- Keeps a bearing down in its ring, in the turntable under a steered antenna. Datum: the bearing's axis and top face.
- Bearing: 41 mm outside; its outer ring is 35.4 mm inside, and its top stands 0.2 mm proud of the housing.
- Housing: 60 mm outside, with four 3.4 mm holes on a 52 mm circle for M3 screws with heads 3 mm high.
- A hub, 29 mm across, turns in the middle and rises through this part.
- A turning yoke passes 6 mm above the bearing. A stop on it, 3 mm deep on radius 26, must strike two of the screw heads at the ends of travel.
- Overturning moment up to 2 N m, shocks included.
- Indoors, in view; forty a year.

Height settles the thickness. Of the 6 mm under the yoke the screw heads take 3. With 2 mm sheet they end 1 mm below the yoke, and overlap the stop by 2 mm; with 3 mm sheet they would touch the yoke.

The bore is 37 mm. That covers 2 mm of the bearing's outer ring all round, keeps off the inner ring, and leaves 4 mm beside the hub. Because the bearing stands 0.2 mm proud, the four screws pull the cap onto the bearing first and clamp it without play. The 2 N m moment lifts one side with about 50 N (over 41 mm), little for M3 screws.

The outside matches the housing at 60 mm. A flat ring with four 3.4 mm holes is a plain laser job in 5052, tumbled and anodised blue.

The model, in CadQuery:

```python
"""Bearing cap."""

import cadquery as cq

SHEET_T = 2
RING_D = 60
RING_PCD = 52
RING_BORE = 37
CLEAR = {2.5: 2.9, 3: 3.4, 4: 4.5, 5: 5.5, 6: 6.6, 8: 8.5}

result = (
    cq.Workplane("XY")
    .circle(RING_D / 2)
    .circle(RING_BORE / 2)
    .extrude(SHEET_T)
    .faces(">Z")
    .workplane(origin=(0, 0, SHEET_T))
    .polarArray(RING_PCD / 2, 45, 360, 4)
    .hole(CLEAR[3])
)
```
